Gas struts hold up the lid of a cleaning robot, and each needs an anchor under the lid's 2.5 mm plastic floor. Seen from the strut's upper pivot, the floor is 13 mm above. Two M4 screws come down through it, 8 mm fore and aft of the pivot and 16 mm toward the lid's middle from the strut's centre plane. The strut's eye turns on a flanged plastic bush that seats 1.7 mm inboard of that plane, on an M4 x 14 screw with a lock nut 7 mm across flats and 5 mm high. The strut pushes with 25 N, swings as the lid opens 80 degrees, and at its full length stops the lid there; water drips here during filling. 4,000 a year.

The job is an angle bracket: a foot against the lid and an upright for the pivot. I laser-cut it from 3 mm stainless 304 and bend it once, which suits the wet and needs no special tool.

It is 30 mm wide at the foot and the bend. Above the bend the upright steps in to 28 mm, and it tapers to about 20 mm at the 4.2 mm pivot hole so that the strut can swing past. Even if the strut's 25 N pushed squarely on the upright at 13 mm, the bend would see 25 x 13/45 = 7 MPa, so strength would allow thinner sheet. A hand that pushes the open lid back loads it more: 50 N at the lid's edge, 384 mm from the hinge, against the struts' lever of 63 mm pulls each strut with 50 x 384/63/2 = 152 N. By the same sum that is 44 MPa, still far below the sheet's yield of about 205 MPa.

The foot points toward the lid's middle, away from the strut. Its two 5.4 mm holes take M4 clinch nuts, so the screws can be driven from above with nothing to hold below. The nuts must be the hardened stainless kind made for stainless sheet, since common ones are too soft to bite into 304. An M4 clinch nut needs about 6.9 mm from its hole's centre to an edge. A foot 28 mm wide and 21 mm long would leave 6 mm at the sides and 6.7 mm at the end, so the edges might bulge and the nuts hold poorly. I make it 30 mm wide and 21.5 mm long from the upright's outer face, which leaves 7 mm and 7.2 mm. The pivot's lock nut ends about 2 mm short of the clinch nuts.

The part in CadQuery (millimetres):

```python
"""Strut head, drawn upside down: z = 0 is the foot's face against the lid, and z points down from the lid.

The pivot is at x = 0; y = 0 is the upright's face toward the strut, and the foot lies at negative y.
STRUT_FOOT and WELL_Z belong to the strut's lower anchor, whose pivot stands off by the same 13 mm."""

import cadquery as cq

WELL_Z = 635
STRUT_FOOT = (122, 648)
CLINCH_HOLE = {3: 4.2, 4: 5.4, 5: 6.4}  # for self-clinching nuts
BUSH_L = 3.4

hole = CLINCH_HOLE[4]
t = 3

high = STRUT_FOOT[1] - WELL_Z

# the foot leaves 7 mm round the clinch nuts' centres
sheet = (
    cq.Workplane("YZ", origin=(-15, 0, 0))
    .moveTo(-21.5, 0)
    .lineTo(-2 * t, 0)
    .tangentArcPoint((0, 2 * t), relative=False)
    .lineTo(0, high + 6)
    .lineTo(-t, high + 6)
    .lineTo(-t, 2 * t)
    .tangentArcPoint((-2 * t, t), relative=False)
    .lineTo(-21.5, t)
    .close()
    .extrude(30)
)

# the upright steps in above the bend, clear of the strut
front = (
    cq.Workplane("XZ")
    .polyline([(-15, -1), (15, -1), (15, 6.5), (14, 6.5), (6, high + 5.9), (-6, high + 5.9), (-14, 6.5), (-15, 6.5)])
    .close()
    .extrude(30, both=True)
    .faces(">Z")
    .edges("|Y")
    .fillet(3)
)

result = (
    sheet.intersect(front)
    .copyWorkplane(cq.Workplane("XZ"))
    .pushPoints([(0, high)])
    .circle(4.2 / 2)
    .cutBlind(t)
    .copyWorkplane(cq.Workplane("XY"))
    .pushPoints([(dx, BUSH_L / 2 - 16) for dx in (-8, 8)])
    .circle(hole / 2)
    .cutBlind(t)
)
```
